Each upper block of a band sealer, at up to 250 °C, rides on two vertical screws that guide it while it rises 3.5 mm and catch it if it drops 1 mm below its working height. Heights count from the top of the resting block: an M4 thread goes down into it (6.7 mm in the cooling block, where it opens into a 10.5 mm cross hole, and 9 mm in the heating block, where it ends at the heater), a lock nut 2 mm thick lies on it with a spring of 5.2 mm bore standing round the screw, a fixed brass bush guides from 11.5 to 16 mm in a slot 4.05 mm wide and 4.8 mm long, and a moving belt passes overhead at 23 mm. The block must be able to tilt 1 degree to bed on the film, and for thick film the screw is set deeper; belt drag is 0.1 x 16 N = 1.6 N a block, a block weighs up to 5 N, and 12,000 screws are needed a year.

The forces are a few newtons, so the sizes come from fit and headroom. At 12,000 a year the screw is cold-headed and its thread rolled. Stainless 304 needs no plating that could wear off the sliding shank.

The plain shank is 3.97 mm thick. In the 4.05 mm slot that leaves 0.08 mm, which over 4.5 mm of guide allows the 1 degree of tilt. It is 12 mm long and starts 5 mm above the block. With the block fully raised it starts at 8.5 mm, so the thread never reaches the slot.

Of the 11 mm of thread, 6 mm hold in the block, 2 mm take the nut and 3 mm are left. The top 0.7 mm, one pitch, runs out at the shank, so the screw can be set 3 - 0.7 = 2.3 mm deeper.

The hexagon head is 7 mm across, too wide for the slot, and only 2 mm high. Raised, its top is at 17 + 2 + 3.5 = 22.5 mm, 0.5 mm under the belt. A standard 2.8 mm head would touch.

CAD program (build123d, mm):

```python
"""Guide screw. z = 0 is the underside of its head, 17 mm above the top of the resting block; the thread points down, toward -z."""

import math
from build123d import *

M4 = 4
WHEEL_D = 49
GUIDE_SHANK, GUIDE_SCREW_L, GUIDE_THREAD, GUIDE_HEAD, GUIDE_HEAD_H = 3.97, 23, 11, 7, 2


def polar(r, angle):
    return r * math.cos(math.radians(angle)), r * math.sin(math.radians(angle))


def ring(r, angles):
    return [polar(r, a) for a in angles]


CUT = Mode.SUBTRACT


def outline(points, plane=Plane.XY):
    """A closed sketch through corners (x, y) or (x, y, radius)."""
    corners = []
    for before, here, after in zip(points[-1:] + points[:-1], points, points[1:] + points[:1]):
        p, r = Vector(*here[:2]), here[2] if len(here) > 2 else 0
        u, v = (Vector(*before[:2]) - p).normalized(), (Vector(*after[:2]) - p).normalized()
        half = math.radians(u.get_angle(v)) / 2
        corners.append([p + u * r / math.tan(half), p + (u + v).normalized() * (r / math.sin(half) - r), p + v * r / math.tan(half)] if r else [p])
    area = sum(a[0] * b[1] - a[1] * b[0] for a, b in zip(points, points[1:] + points[:1]))
    corners = corners if area > 0 else [c[::-1] for c in corners[::-1]]
    with BuildSketch(plane) as sketch:
        with BuildLine():
            for corner, following in zip(corners, corners[1:] + corners[:1]):
                if len(corner) == 3:
                    ThreePointArc(*corner)
                if (corner[-1] - following[0]).length > 1e-6:
                    Line(corner[-1], following[0])
        make_face()
    return sketch.sketch


def prism(points, start, end, plane=Plane.XY, mode=Mode.ADD):
    extrude(outline(points, plane.offset(start)), end - start, dir=plane.z_dir, mode=mode)


def turned(profile, mode=Mode.ADD, plane=Plane.XY):
    """Revolves corners (diameter, z) or (diameter, z, radius) about the plane's z."""
    section = outline([(d / 2, *rest) for d, *rest in profile], Plane(plane.origin, plane.x_dir, -plane.y_dir))
    revolve(section, Axis(plane.origin, plane.z_dir), mode=mode)


def groove(d, start, end, outside=WHEEL_D):
    turned([(d, start), (outside, start), (outside, end), (d, end)], CUT)


def hexagon(flats):
    return ring(flats / math.sqrt(3), range(0, 360, 60))


def shank(d, length):
    tip = {3: 0.35, 4: 0.5, 5: 0.6, 6: 0.6, 8: 0.6}.get(d, 0.35)
    turned([(0, 0), (0, -length), (d - 2 * tip, -length), (d, tip - length), (d, 0)])


with BuildPart() as part:
    shank(M4, GUIDE_SCREW_L)
    groove(GUIDE_SHANK, GUIDE_THREAD - GUIDE_SCREW_L, 0)
    prism(hexagon(GUIDE_HEAD), 0, GUIDE_HEAD_H)

result = part.part
```
